Please design the end fitting that ties a gas spring's rod to the lever of a robot arm.

Datum is the lever pin's axis. The pin runs in a pressed-in bush, 30 mm outside and 40 mm long. The lever straddles the fitting with a slot 48 mm wide, whose floor lies 45 mm from the axis. The fitting swings in that slot as the arm moves.

The rod comes in square to the pin, on the slot's middle. It is 45 mm thick and ends in a shoulder and an M24 stud, 30 mm long with a 6 mm relief at the shoulder. With the spring at its shortest, the cylinder's end stands 55 mm from the pin axis.

The pull is 30 kN in normal work and 42 kN after a fast stroke, always in tension. Wet surroundings, painted. 100 a year.

The cylinder's end sets the length: the rod's shoulder seats 52 mm from the pin axis, which leaves 3 mm at the shortest position. The stud then ends 22 mm from the axis, 7 mm clear of the bush.

The eye is 40 mm thick, like the bush, with 4 mm free on each side of the slot. Its round end has a 33 mm radius, so it clears the slot's floor by 12 mm as it swings. Across the bore, 42 kN acts on (66 − 30) × 40 = 1,440 mm², only 29 MPa. The body narrows to 48 mm at the rod, still wider than the shoulder.

The M24 thread runs right through into the bore, so the tap has a free exit. 42CrMo4 suits the thread, which carries the full pull. Both faces are flat, so it is milled from flat bar, bored and tapped.

The part in OpenSCAD (millimetres):

```openscad
// Rod eye.

$fn = 96;

eps = 0.01;

LEAD = 0.8;  // lead-in of bores and spigots
ROD_EYE_R = 33;
ROD_EYE_W = 40;
ROD_EYE_L = 52;
FRONT_PIN_R = 12.5;
BUSH_WALL = 2.5;
ROD_EYE_HOLE_D = 24;
ROD_EYE_HOLE_DEPTH = ROD_EYE_L - 12;

function polar(radius, angle) = radius * [cos(angle), sin(angle)];

// A bore up to a face at z = depth, with a lead-in at its mouth.
module bore(radius, depth, lead = LEAD) {
    rotate_extrude()
        polygon([
            [0, -eps],
            [radius, -eps],
            [radius, depth - lead],
            [radius + lead + eps, depth + eps],
            [0, depth + eps]
        ]);
}

module rod_eye_outline() {
    polygon(concat(
        [for (a = [-100 : 2.5 : 100]) polar(ROD_EYE_R, a)],
        [[-ROD_EYE_L, 24], [-ROD_EYE_L, -24]]
    ));
}

difference() {
    linear_extrude(height = ROD_EYE_W)
        rod_eye_outline();

    bore(FRONT_PIN_R + BUSH_WALL, ROD_EYE_W);

    translate([-ROD_EYE_L - eps, 0, ROD_EYE_W / 2])
        rotate([0, 90, 0])
            cylinder(d = ROD_EYE_HOLE_D, h = ROD_EYE_HOLE_DEPTH + eps);
}
```
